In a servo's gear train, this compound gear takes the drive from the second gear to the output gear. z = 0 is the lower face of its input teeth.

- Input, 3:1 reduction: 10-tooth pinion, module 0.35, 20°, shift +0.1, tip 4.3 mm, 7.0 mm away, z = 0 to 2.9.
- Output, 2.5:1 reduction: 25-tooth wheel, module 0.5, shift −0.25, tip 13.1 mm, 8.75 mm away on the opposite side, top at z = −0.3. At least 3.7 mm of face is needed.
- Runs on a fixed 1.2 mm steel pin. A 3.2 mm boss round the pin comes down to z = 2.1.
- The gear below ends at z = −4.05; the bearing above begins at z = 3.2.
- The output gear's hub, 6.04 mm across, passes beside the input teeth.
- Torque: 0.15 N·m at stall, a third of that steadily. Greased, 0 to 40 °C.
- Yearly need: 50,000.

The ratios call for a 30-tooth wheel and a 10-tooth pinion. The wheel is 10.95 mm over its tips, which leaves 0.25 mm to the output hub; a larger one would soon touch.

At stall the wheel takes 0.15 / 0.00525 = 29 N and the pinion, after about 9% of friction, 0.91 × 0.15 / 0.0025 = 55 N. Unfilled acetal holds this as a brief overload, with an estimated 88 MPa at the pinion's notched root against about 93 MPa. The pinion is 4.0 mm long, so it covers the whole 3.7 mm face.

The boss round the pin reaches below the wheel's top. A dish, 6.8 mm across and 0.9 mm deep, makes room for it and leaves 0.1 mm of float. The bore is still 6 mm long, which keeps the gear upright on its pin.

Both sets of teeth and the 1.23 mm bore are moulded in the same half, so they run true to each other. The gates sit on a ledge 0.2 mm below the top face, where their marks cannot rub.

The part in CadQuery (millimetres):

```python
"""Third gear. Wheel on top, dished round the cover's boss, with a ledge for the gate marks, and the last pinion under it"""

import math
import cadquery as cq

BLEND_R = 0.3
FINE_CENTRES, LAST_CENTRES = 7.0, 8.75


class Mesh:
    def __init__(self, centres, module, pinion, wheel, pinion_d, wheel_d, pinion_shift, wheel_shift):
        self.centres, self.module = centres, module
        self.pinion, self.wheel = pinion, wheel
        self.pinion_d, self.wheel_d = pinion_d, wheel_d
        self.pinion_shift, self.wheel_shift = pinion_shift, wheel_shift


# With each mesh: its contact ratio as drawn and with all bore play taken up; its force at stall; notched root stress of pinion and wheel
MESH_3 = Mesh(FINE_CENTRES, 0.35, 10, 30, 4.3, 10.95, 0.1, -0.1)  # 1.32, 1.23; 29 N; 83, 85 MPa
MESH_4 = Mesh(LAST_CENTRES, 0.5, 10, 25, 6.2, 13.1, 0.25, -0.25)  # 1.31, 1.22; 56 N; 88, 86 MPa
PRESSURE_ANGLE = 20
PINION_ROOT_GAP, WHEEL_ROOT_GAP = 0.25, 0.15  # under the mate's tips, in modules
BACKLASH = 0.03  # in each mesh; with the play of the bores it leaves 1.7 degrees at the output
CLEARANCE = 0.3
GEAR_1_FACE, GEAR_2_FACE, GEAR_3_FACE, PINION_4_FACE = 0.8, 1.3, 2.9, 3.7
GEAR_1_Z = 17.7
GEAR_2_Z = OUTPUT_Z = GEAR_1_Z + GEAR_1_FACE + CLEARANCE
PINION_4_Z = GEAR_2_Z + GEAR_2_FACE + CLEARANCE
OUTPUT_FACE = PINION_4_Z + PINION_4_FACE - OUTPUT_Z
GEAR_3_Z = OUTPUT_Z + OUTPUT_FACE + CLEARANCE
GATE_WELL_DEPTH = 0.2
DISH_D, DISH_DEPTH, DISH_LEDGE_D = 6.8, 0.9, 9.0
GEAR_BORE = 1.23
SOCKET_LEAD_IN = 0.15


def tan(degrees):
    return math.tan(math.radians(degrees))


def polar(radius, radians):
    return radius * math.cos(radians), radius * math.sin(radians)


def spur(module, teeth, shift, tip_r, root_r, turn):
    """Involute spur gear with a tooth at the angle turn; radial flanks below the base circle, and a full round in each root."""
    pitch_r, step = module * teeth / 2, 2 * math.pi / teeth
    base_r = pitch_r * math.cos(math.radians(PRESSURE_ANGLE))
    thickness = module * (math.pi / 2 + 2 * shift * tan(PRESSURE_ANGLE)) - BACKLASH / 2

    def lean(r):
        return math.acos(min(base_r / r, 1))

    def half(r):
        return thickness / (2 * pitch_r) + math.tan(lean(pitch_r)) - lean(pitch_r) - math.tan(lean(r)) + lean(r)

    # The flank ends at foot_r, where the round that reaches down to root_r touches it
    foot_r = root_r
    for _ in range(30):
        gap = step / 2 - half(foot_r)
        foot_r += root_r - foot_r * (math.cos(lean(foot_r)) - math.sin(gap)) / math.cos(gap + lean(foot_r))
    start_r = base_r if base_r > foot_r + module / 10 else foot_r
    radii = [start_r + (tip_r - start_r) * (k / 5) ** 1.5 for k in range(6)]
    foot = half(foot_r)
    first = math.radians(turn)
    gear = cq.Workplane("XY").moveTo(*polar(foot_r, first - foot))
    for k in range(teeth):
        at = first + k * step
        rising = [polar(r, at - half(r)) for r in radii]
        falling = [polar(r, at + half(r)) for r in reversed(radii)]
        if foot_r < start_r:
            gear = gear.lineTo(*rising[0])
        gear = (
            gear.spline(rising[1:], includeCurrent=True)
            .threePointArc(polar(tip_r, at), falling[0])
            .spline(falling[1:], includeCurrent=True)
        )
        if foot_r < start_r:
            gear = gear.lineTo(*polar(foot_r, at + foot))
        gear = gear.threePointArc(polar(root_r, at + step / 2), polar(foot_r, at + step - foot))
    return gear.close()


def pinion(mesh, toward):
    """A mesh's pinion, with a tooth toward its wheel."""
    root_r = mesh.centres - mesh.wheel_d / 2 - PINION_ROOT_GAP * mesh.module
    return spur(mesh.module, mesh.pinion, mesh.pinion_shift, mesh.pinion_d / 2, root_r, toward)


def wheel(mesh, toward):
    """A mesh's wheel, with a gap toward its pinion."""
    root_r = mesh.centres - mesh.pinion_d / 2 - WHEEL_ROOT_GAP * mesh.module
    return spur(mesh.module, mesh.wheel, mesh.wheel_shift, mesh.wheel_d / 2, root_r, toward + 180 / mesh.wheel)


drop = GEAR_3_Z - PINION_4_Z
top = cq.Workplane("XY", origin=(0, 0, GEAR_3_FACE))
dish = top.circle(DISH_D / 2).extrude(-DISH_DEPTH).faces("<Z").edges().fillet(BLEND_R)
ledge = top.circle(DISH_LEDGE_D / 2).extrude(-GATE_WELL_DEPTH)
# The bore, with a lead-in at its lower mouth
bore = (
    cq.Workplane("XZ")
    .polyline([
        (0, -drop),
        (GEAR_BORE / 2 + SOCKET_LEAD_IN, -drop),
        (GEAR_BORE / 2, -drop + SOCKET_LEAD_IN),
        (GEAR_BORE / 2, GEAR_3_FACE),
        (0, GEAR_3_FACE),
    ])
    .close()
    .revolve(360, (0, 0, 0), (0, 1, 0))
)

result = (
    wheel(MESH_3, 180).extrude(GEAR_3_FACE)
    .union(pinion(MESH_4, 0).extrude(-drop))
    .cut(dish)
    .cut(ledge)
    .cut(bore)
)
```
